Between a robot's tool face and the frame of its tray fork we need a joining piece. The datum is the centre of the tool face, which is 200 mm across and follows ISO 9409-1: six M10 threads on a 160 mm circle, the first 30° up from the horizontal, and a 10 mm dowel at 80 mm to the side, standing 13 mm out. A gearbox 254 across begins 30 mm behind that face.

The fork's frame is 330 high and 30 thick. It has M10 threads at ±132.5 across by 0 and ±140 up, and two windows, 215 wide by 110 high, centred 72 above and below the datum.

The load is a 150 kg tray, 455 mm out from the tool face, with the fork's own 25 kg. Indoors. 40 a year.

The two screw patterns overlap the same area, so a flat plate can join them if the screws go in from opposite sides. I saw it from 15 mm aluminium tooling plate, 320 wide and as high as the frame, and drill it in a jig. Its faces need no machining.

Six 11 mm holes at ±132.5 take screws from behind into the frame. Their heads lie outside the 200 mm tool face, and stand 10 mm into the 30 mm before the gearbox. Six more on the 160 mm circle take screws from the front. Those heads lie in the frame's windows, so the complete fork comes off without being taken apart.

A reamed 10 mm hole fits the dowel, but that alone wouldn't bring the fork back to its taught place. It could still turn about the dowel by the screws' play, 0.5 mm at 155 mm, which makes 3 mm at a metre. So the plate has a second reamed 10 mm hole, 70 mm to the other side, and I ask the tool face's designer for a second dowel there, also standing 13 mm out. At 80 mm the fork would also fit upside down. With the plate on the first dowel and screwed down, the second one's hole is drilled and reamed through plate and face together, before the face goes on its gearbox. The two are then marked as a pair. The tray's 670 N m puts 2.4 kN on the upper and lower screw rows. Each corner screw takes half of that, 93 mm outside the round tool face. Spread at 45° over 186 mm of plate, it bends the 15 mm with about 16 MPa, and tooling plate yields only above 100.

CAD program (CadQuery, mm):

```python
"""Fork adapter."""

import cadquery as cq

CLEARANCE = {10: 11}
TOOL_DOWELS = [(80, 0), (-70, 0)]  # at unequal distances, so that the fork fits only one way up; the second is reamed through plate and tool face together
FRAME_HIGH = 330
ADAPTER_PLATE = 15

result = (
    cq.Workplane("XY")
    .box(320, FRAME_HIGH, ADAPTER_PLATE, centered=(True, True, False))
    .faces(">Z")
    .workplane(origin=(0, 0, 0))
    .tag("top")
    .polarArray(80, 30, 360, 6)
    .hole(CLEARANCE[10])
    .workplaneFromTagged("top")
    .rarray(265, 140, 2, 3)
    .hole(CLEARANCE[10])
    .workplaneFromTagged("top")
    .pushPoints(TOOL_DOWELS)
    .hole(10)
)
```
